Two of a toy drone's four rotors turn clockwise, seen from above, and this propeller serves them. Each must lift 43 g in hover and about 66 g at 7,000 rpm, on no more than 6.5 mN m. It will often strike furniture and fingers.

Heights are from the shoulder of the driving hub. Above the shoulder the hub is 4.4 mm across with two flats 3.2 mm apart. It ends at 9.1 mm and takes a 1.7 x 6 mm tapping screw from above. Within 23 mm of the axis the pod reaches up to 0.2 mm below the shoulder. A decorative cap with a 6.3 mm bore, straight for 2.3 mm and tapering on to 9 mm deep, must press on over the screw and come off by hand. For packing, the propeller is laid along its folded arm, where 150 mm of length is free. Production takes 200,000 a year.

Polypropylene bends where a stiffer plastic would snap, and it moulds quickly. Two blades suit the packed position, since they lie in line with the arm.

The span is 135 mm, because a larger disc needs less power for the same lift. The chord is greatest, about 18 mm, near 29 mm radius and falls to 5 mm at the tip. The blade angle drops from 28° near the hub to 8.5° at the tip, which keeps the pitch between 60 and 65 mm over the outer half. Thickness falls from 2 to 0.85 mm.

The blades' middle stands 4.9 mm above the shoulder, so their low edges clear the pod.

The socket has 0.1 mm of play on the hub, and its flats carry the torque. The screw only holds a 1.1 mm web down. Above the hub, a 6.2 mm spigot carries eight small ribs that reach 6.46 mm across and crush in the cap's bore.

CAD program (CadQuery, mm):

```python
"""Propeller B. The driving hub's shoulder is at z = 68."""

import math
import cadquery as cq

PLAY = 0.1
CLEAR_D = 1.9
WEB = 1.1
GEAR_HUB = 4.4
GEAR_FLATS = 3.2
GEAR_TOP = 77.1
LEAD_IN, STUB_ROOM = 0.3, 0.3        # chamfers, and the room left over a gate
PROP_D = 135
BLADE_Z = 72.9
BLADE_ROWS = [(3, 5.2, 24, 2), (9, 8, 28, 1.6), (16, 13.6, 24, 1.3), (25, 17.6, 20, 1.1), (36, 17.4, 15, 1), (48, 15, 12, 0.95),
              (58, 12.2, 10, 0.9), (64.5, 9, 9, 0.85), (PROP_D / 2 - 0.1, 5, 8.5, 0.85)]
HUB_D, NECK_D, HUB_LOW, HUB_TOP = 8.6, 7.2, 68, 76.5
SPIGOT_D, SPIGOT_TOP = 6.2, GEAR_TOP + STUB_ROOM + WEB    # inside the spinner
SPINNER_BORE, SPIGOT_RIBS, SPIGOT_RIB_D, SPIGOT_PRESS = 6.3, 8, 1, 0.16    # the spigot's soft ribs crush in the spinner


def tan(degrees):
    return math.tan(math.radians(degrees))


def polar(radius, degrees):
    return radius * math.cos(math.radians(degrees)), radius * math.sin(math.radians(degrees))


def curve(points):
    """A spline that lofts evenly to others of as many points."""
    return cq.Edge.makeSpline(points, parameters=list(range(len(points))))


def smooth(xs, values, x):
    """The value at x on a smooth curve through a table."""
    k = max(0, min(sum(v <= x for v in xs) - 1, len(xs) - 2))

    def slope(i):
        if i in (0, len(xs) - 1):
            return (values[k + 1] - values[k]) / (xs[k + 1] - xs[k])
        p, q = xs[i] - xs[i - 1], xs[i + 1] - xs[i]
        return ((values[i] - values[i - 1]) * q / p + (values[i + 1] - values[i]) * p / q) / (p + q)

    h = xs[k + 1] - xs[k]
    t = (x - xs[k]) / h
    return (1 - t) ** 2 * ((1 + 2 * t) * values[k] + t * h * slope(k)) + t * t * ((3 - 2 * t) * values[k + 1] + (t - 1) * h * slope(k + 1))


def hub_flats(play, top):
    """The gear's hub above its shoulder, or its socket in the propeller."""
    base = cq.Workplane("XY", origin=(0, 0, HUB_LOW))
    flats = base.rect(2 * GEAR_HUB, GEAR_FLATS + play).extrude(top - HUB_LOW, taper=0.5)
    return base.circle((GEAR_HUB + play) / 2).extrude(top - HUB_LOW, taper=0.5).intersect(flats)


def camber(radius, t, hand):
    """The point of a blade's mean line at t: -1 is the trailing edge, 1 the leading edge."""
    radii = [row[0] for row in BLADE_ROWS]
    chord, angle = (smooth(radii, [row[k] for row in BLADE_ROWS], radius) for k in (1, 2))
    y, z = polar(t * chord / 2, angle)
    return cq.Vector(radius, hand * y, BLADE_Z + z + 0.05 * chord * (0.5 - t * t))


hand = -1

first, last, steps, sections = BLADE_ROWS[0][0], BLADE_ROWS[-1][0], 12, []
for k in range(steps + 1):
    radius = first + (last - first) * math.sin(k / steps * 1.3) / math.sin(1.3)
    thick = smooth([row[0] for row in BLADE_ROWS], [row[3] for row in BLADE_ROWS], radius)
    faces = [[camber(radius, t, hand) + cq.Vector(0, 0, s * (0.3 + (thick / 2 - 0.3) * (1 - t * t) * (1 + 0.3 * t))) for t in (-1, -0.5, 0, 0.5, 1)] for s in (1, -1)]
    sections.append(cq.Wire.assembleEdges([curve(faces[0]), curve(faces[1]), *(cq.Edge.makeLine(faces[0][i], faces[1][i]) for i in (0, -1))]))
blade = cq.Workplane(obj=cq.Solid.makeLoft(sections))

hub = (
    cq.Workplane("XZ")
    .polyline([
        (0, HUB_LOW), (NECK_D / 2, HUB_LOW), (HUB_D / 2 - 0.05, HUB_LOW + 2.2), (HUB_D / 2 + 0.05, BLADE_Z), (HUB_D / 2 - 0.05, HUB_TOP),
        (SPIGOT_D / 2 + (SPIGOT_TOP - HUB_TOP) * tan(0.5), HUB_TOP), (SPIGOT_D / 2, SPIGOT_TOP), (0, SPIGOT_TOP),
    ])
    .close()
    .revolve(360, (0, 0, 0), (0, 1, 0))
)
ribs = (
    cq.Workplane("XY", origin=(0, 0, HUB_TOP))
    .polarArray((SPINNER_BORE + SPIGOT_PRESS - SPIGOT_RIB_D) / 2, 180 / SPIGOT_RIBS, 360, SPIGOT_RIBS)
    .circle(SPIGOT_RIB_D / 2)
    .extrude(SPIGOT_TOP - PLAY - HUB_TOP)
    .faces(">Z")
    .edges()
    .chamfer(LEAD_IN)
)
clearance = cq.Workplane("XY", origin=(0, 0, GEAR_TOP)).circle(CLEAR_D / 2).extrude(SPIGOT_TOP - GEAR_TOP)

result = (
    hub.union(blade)
    .union(blade.rotate((0, 0, 0), (0, 0, 1), 180))
    .union(ribs)
    .cut(hub_flats(PLAY, SPIGOT_TOP - WEB))
    .cut(clearance)
)
```
